- Flat plate that closes the back of a sliding upper-arm cuff mount, and keeps it guided as it is drawn out.
- Datum: the mount's middle at its shortest setting; x up the arm.
- Mount: 46 mm wide, from x = -24.5 to 22; two 7 mm sleeve nuts at x = 14 and -14. An M3 screw at x = -37 ties the plate to a skid on the bar's other face.
- Fixed bracket below: a channel 2.45 mm deep under the bar. It is 28.5 wide up to a shoulder at x = -34, and 20.5 wide above.
- A lower cuff's edge lies at x = -83.
- Motion: 40 mm up, where the shoulder must stop it.
- Load: 9 N m of twist about the bar, shared with the skid.
- 50 a year; sweat.

The shoulder in the bracket can serve as the end stop, so the plate ends in a T. A foot 28 mm wide has its upper edge at x = -74, exactly 40 mm below the shoulder. It catches about 4 mm on each side. The foot ends at -81, 2 mm short of the lower cuff.

The neck is 20 mm wide, for the 20.5 mm channel. At 2 mm thick the plate has 0.45 mm of total play in depth. That fixes the thickness, so strength has to come from the alloy. The twist loads the neck in torsion. At the M3 hole a strip 8.3 mm wide is left on each side, and with a shear yield of 503 / √3 = 290 MPa the two yield at about 2 × 0.28 × 8.3 × 2² × 290 = 5.4 N m in 7075-T6. 5052-H32 would give about 2.1. How the twist divides between plate and skid is to be tested.

Everything lies in one plane: laser cut, tumbled to break the edges that slide on nylon, and anodised against sweat.

The part in CadQuery (millimetres):

```python
"""Tongue."""

import cadquery as cq

SLIDER_AT = 191
SLIDER_W = 46
SLIDER_FROM = -24.5
SLIDER_TO = 22
SLIDER_SCREW_PITCH = 28
SLIDER_HOLE = 7.3
SKID_SCREW_AT = -37  # skid and tongue close round the strut
BACK_T = 2
TONGUE_W = 20
TONGUE_FOOT_W = 28
TONGUE_FOOT_L = 7
TONGUE_END = 110
M3_HOLE = 3.4

half, end = SLIDER_W / 2, TONGUE_END - SLIDER_AT

# one side of the outline: x, y, corner radius
foot = [
    (SLIDER_FROM, TONGUE_W / 2, 1),
    (end + TONGUE_FOOT_L, TONGUE_W / 2, 0),
    (end + TONGUE_FOOT_L, TONGUE_FOOT_W / 2, 0.5),
    (end, TONGUE_FOOT_W / 2, 2),
]
edge = [(SLIDER_TO, half, 1.5), (SLIDER_FROM, half, 1.5), *foot]
corners = edge + [(x, -y, r) for x, y, r in edge[::-1]]

back = (
    cq.Workplane("XY")
    .polyline([(x, y) for x, y, r in corners])
    .close()
    .extrude(-BACK_T)
)
for x, y, r in corners:
    if r:
        corner = cq.selectors.NearestToPointSelector((x, y, -BACK_T / 2))
        back = back.edges("|Z").edges(corner).fillet(r)

result = (
    back.faces(">Z")
    .workplane(origin=(0, 0, 0))
    .pushPoints([(-SLIDER_SCREW_PITCH / 2, 0), (SLIDER_SCREW_PITCH / 2, 0)])
    .hole(SLIDER_HOLE)
    .faces(">Z")
    .workplane(origin=(0, 0, 0))
    .pushPoints([(SKID_SCREW_AT, 0)])
    .hole(M3_HOLE)
)
```
